The owner tensions a hitch chain by levering up a yoke with a pipe. This part catches the chain on one side of the yoke's web and takes the pipe on the other.

- Datum: centre of the yoke's web, which is 6 mm thick, with a 12.8 mm hole. The pivots are 74 mm behind it.
- Lowered, the yoke points outboard and 11.5° below level. It swings up 140°, until it leans inboard.
- Chain: 9.5 mm wire, links 35 × 15.5 mm inside. Any free link must go on when the yoke is lowered, and stay on.
- Shut, the chain must hang at least 10 mm inboard of the pivots; the swing must lift it at least 65 mm.
- Pull: 3,000 N.
- Pipe: 15.7 mm bore, 500 mm long. It should point down at the start and up at the end.
- Welded to the yoke; 20,000 a year.

One rod through the web can be both hook and lever stub, so the pull never hangs on a butt weld. A link between two neighbours leaves 35 − 2 × 9.5 = 16 mm, so 12 mm rod passes.

From the web's centre the rod runs 26 mm straight inward, then bows round at a 13 mm radius until its tip stands upright with the yoke shut. The chain then hangs 20 mm inboard of the pivots, and the swing lifts it 74 mm. The tip turns a further 60° into a short nib. With the yoke lowered the nib still rises 10°, which keeps the link on.

Outside, the rod bends 58° into a 43 mm finger for the pipe, which points steeply down at the start and nearly upright at the end.

At the web's face the pull acts 24.5 mm off: 3,000 × 24.5 / 170 = 430 MPa. That calls for 42CrMo4, bent soft, welded in, then hardened to 40 HRC.

CAD program (FreeCAD, mm):

```python
"""Hook. One rod through the yoke's web, which lies at the origin: outside it the finger for the handle, inside it the hook."""

from math import asin, atan2, cos, degrees, hypot, radians, sin
import FreeCAD as App
import Part
from FreeCAD import Vector

SHEET = 6
BEND_R = 7
PIVOT_X = 63.5
PIVOT_Z = -49
YOKE_W = 32
ROD_D, ROD_CHAMFER = 12, 1  # passes any link of a 3/8 in chain, between its two neighbours
FINGER_BEND, FINGER_R, FINGER_LENGTH = 58, 22, 43
HOOK_SHANK, HOOK_R, HOOK_RISE = 26, 13, 8
HOOK_LEAN, HOOK_NIB = 60, 2  # the upright tip ends in a nib that still rises with the yoke on its stops, and keeps the link
CORNER_X, CORNER_Z = -BEND_R - PIVOT_X, -BEND_R - PIVOT_Z
SHUT = degrees(atan2(CORNER_Z, CORNER_X) - asin((YOKE_W / 2 + BEND_R + SHEET) / hypot(CORNER_X, CORNER_Z)))
HOOK_BOW = 270 - SHUT


def polar(length, angle):
    return Vector(length * cos(radians(angle)), 0, length * sin(radians(angle)))


# the path runs from the finger's end to the nib, and every bend turns left
bend = radians(FINGER_BEND)
end_x = FINGER_R * sin(bend) + FINGER_LENGTH * cos(bend)
end_z = -FINGER_R * (1 - cos(bend)) - FINGER_LENGTH * sin(bend)
heading = 180 - FINGER_BEND

start = Vector(end_x, 0, end_z)
profile = Part.Wire([Part.makeCircle(ROD_D / 2, start, polar(1, heading))])

point = start + polar(FINGER_LENGTH, heading)
edges = [Part.makeLine(start, point)]
for radius, angle, length in (
    (FINGER_R, FINGER_BEND, HOOK_SHANK),
    (HOOK_R, HOOK_BOW, HOOK_RISE),
    (HOOK_R, HOOK_LEAN, HOOK_NIB),
):
    middle = point + polar(2 * radius * sin(radians(angle / 4)), heading + angle / 4)
    bend_end = point + polar(2 * radius * sin(radians(angle / 2)), heading + angle / 2)
    edges.append(Part.Arc(point, middle, bend_end).toShape())
    heading += angle
    point = bend_end + polar(length, heading)
    edges.append(Part.makeLine(bend_end, point))

rod = Part.Wire(edges).makePipeShell([profile], True, False)
rims = [edge for face in rod.Faces if isinstance(face.Surface, Part.Plane) for edge in face.Edges]
result = rod.makeChamfer(ROD_CHAMFER, rims)
Part.show(result)
```
